- Passes a holding brake's torque from its friction disc to the motor shaft, and lets the disc float along the axis.
- Shaft: 21.98 mm, between a shoulder and a circlip 13.1 mm apart. The shoulder is the datum.
- Key: 6 × 6 × 12 mm with round ends, 3.5 mm deep in the shaft.
- Disc: internal teeth, 18 spaces with a 33.12 mm inner and a 38.12 mm outer circle, from 6 to 15 mm behind the shoulder. Its flanks are cut for 0.08 mm of play a side.
- The disc is lowered over the hub blind, while the shaft is turned.
- 15 N m at most, in both directions; dry, up to 115 °C.
- 8,000 needed a year.

Eighteen teeth and a keyway would need a gear cutter and a broach on bar. At 8,000 a year a press makes both in one stroke, so the hub is sintered steel with its bore sized afterwards.

It is 13 mm long and fills the space to the circlip, less 0.1. The disc's teeth bear on about 6 mm of it. There 15 N m is 845 N at the middle of the teeth, some 3 MPa if all share. The key is worse off: 1,360 N on a straight flank 6 mm long and 2.5 high makes 91 MPa, which sintered steel bears. Over the keyway's corners about 2.4 mm of wall is left.

Both ends of the teeth are bevelled over 0.8 mm, so that the disc finds them blind. Each bevel stops 0.3 mm short of the tip circle, in a small land that spares the punch a knife edge.

CAD program (build123d, mm):

```python
"""Brake hub."""

import math
from build123d import *

LEAD_IN = 0.5
HUB_SEAT = 22
KEY_W = 6
KEY_HUB = 2.8
SPLINE_TEETH = 18
SPLINE_ROOT = 33
SPLINE_TIP = 38
SPLINE_ROOT_W = 3.8
SPLINE_TIP_W = 2
HUB_L = 13
HUB_LEAD = 0.8
HUB_LAND = 0.3


def turned(x, y, degrees):
    c, s = math.cos(math.radians(degrees)), math.sin(math.radians(degrees))
    return x * c - y * s, x * s + y * c


def rounded(corners, plane=Plane.XY):
    """A polygon of (x, y) or (x, y, corner radius)."""
    with BuildSketch(plane) as sketch:
        Polygon(*[c[:2] for c in corners], align=None)
        for radius in sorted({c[2] for c in corners if len(c) > 2}):
            fillet([v for v in sketch.vertices() if any(c[2:] == (radius,) and math.dist(c[:2], (v.X, v.Y)) < 1e-6 for c in corners)], radius)
    return sketch.sketch


def half_section(corners):
    """Half of a turned shape, as (radius, z) or (radius, z, corner radius)."""
    return rounded(corners, Plane.XZ)


def spline_corners(play=0):
    tooth = [(SPLINE_ROOT / 2 + play, -SPLINE_ROOT_W / 2 - play), (SPLINE_TIP / 2 + play, -SPLINE_TIP_W / 2 - play)]
    tooth += [(x, -y) for x, y in tooth[::-1]]
    return [(*turned(x, y, 360 * k / SPLINE_TEETH), 0.4) for k in range(SPLINE_TEETH) for x, y in tooth]


def hub_ends():
    """The hub's teeth lead in at both ends; each chamfer ends in a land that spares the punch's edge."""
    side = [(0, 0), (SPLINE_ROOT / 2 + 1.5 * LEAD_IN, 0), (SPLINE_TIP / 2 - HUB_LAND, HUB_LEAD), (SPLINE_TIP, HUB_LEAD)]
    with BuildPart() as ends:
        revolve(half_section(side + [(r, HUB_L - z) for r, z in side[::-1]]), Axis.Z)
    return ends.part


with BuildPart() as hub:
    with BuildSketch():
        add(rounded(spline_corners()))
        Circle(HUB_SEAT / 2, mode=Mode.SUBTRACT)
        Rectangle(HUB_SEAT / 2 + KEY_HUB, KEY_W, align=(Align.MIN, Align.CENTER), mode=Mode.SUBTRACT)
    extrude(amount=HUB_L)
    add(hub_ends(), mode=Mode.INTERSECT)

result = hub.part
```
